Two of these flank each arm of a heat press and join the arm to its low hinge; at two arms a press that makes 4,000 a year. With the press shut, and measured from the hinge axis, the arm is a tube 25 mm high whose centre lies 90 mm up and whose end lies 35 mm forward. The hinge boss is 22 mm in diameter. A 20 mm tie bar to the other arm sits 43 mm forward and 12 mm down. A 10 mm strut pin sits 71.1 mm back and 16.4 mm up, and brings up to 725 N to each plate. The head's rear edge stands 78 mm forward and reaches up to 70 mm. Pressing puts 280 N m into each pair just below the arm. At 33° open, the plate must land on a rail 40 mm below the hinge and stop the arm.

One flat plate can join the arm, hinge, tie and strut, so I cut it from 5 mm S355 by laser and weld it to the arm's side.

A tongue laps 80 mm along the tube and keeps to the flat of its side. Below it the front edge drops 66 mm ahead of the hinge, which leaves 12 mm to the head. The neck under the arm is about 85 mm wide, so a pair has 12,000 mm³ of section and the bending gives only 23 MPa.

The boss and tie pass through holes with 0.2 mm of play, which locate them for welding. The tail ends in a disc of 15 mm radius round the strut pin's 10.2 mm hole. At 33° open the pin is 25 mm below the hinge, so the disc's rim meets the rail at 40 mm. The tail is therefore also the stop, with no extra piece.

The part in CadQuery (millimetres):

```python
"""Hinge plate. Cranks the arm down to its hinge; the tail takes the strut and is the open stop."""

from math import asin, cos, degrees, radians, sin
import cadquery as cq

FOOT_H = 20
RAIL_TUBE = (70, 70, 4, 6)
RAIL_TOP = FOOT_H + RAIL_TUBE[1]
COVER_D = 614
ARM_TUBE = (50, 25, 3, 4)
ARM_Z = 220
ARM_END = 350
OPEN = 33
BOSS_D = 22
WELD_FIT = 0.2  # play of a tube in the hole that it is welded into
HINGE, HINGE_T, TIE, TIE_D = cq.Vector(385, 130), 5, cq.Vector(342, 118), 20
TAIL_L = 73
TAIL_R = 15
TAIL_OPEN = -degrees(asin((HINGE.y - RAIL_TOP - TAIL_R) / TAIL_L))  # angle of the tail on the rail
TAIL = HINGE + cq.Vector(cos(radians(TAIL_OPEN + OPEN)), sin(radians(TAIL_OPEN + OPEN))) * TAIL_L
STRUT_HOLE = 10.2

tie, tail, z, half = TIE - HINGE, TAIL - HINGE, ARM_Z - HINGE.y, ARM_TUBE[1] / 2 - ARM_TUBE[3]
front, end = COVER_D / 2 + 12 - HINGE.x, ARM_END - HINGE.x

outline = [
    (end - 80, z + half), (end - 80, z - half), (front - 14, z - half), (front, z - half - 14),
    (front, tie.y - 18), (0, tie.y - 18),
    (tail.x - 8, tail.y - 12), (tail.x, tail.y + TAIL_R), (end + 10, z + half),
]

result = (
    cq.Workplane("XY")
    .polyline(outline).close()
    .extrude(HINGE_T / 2, both=True)
    .edges("|Z").filter(lambda e: e.Center().x < 1)
    .fillet(6)
    .moveTo(tail.x, tail.y).circle(TAIL_R)
    .extrude(HINGE_T / 2, both=True)
    .faces(">Z").workplane(origin=(0, 0, 0))
    .hole(BOSS_D + WELD_FIT)
    .pushPoints([(tail.x, tail.y)]).hole(STRUT_HOLE)
    .pushPoints([(tie.x, tie.y)]).hole(TIE_D + WELD_FIT)
)
```
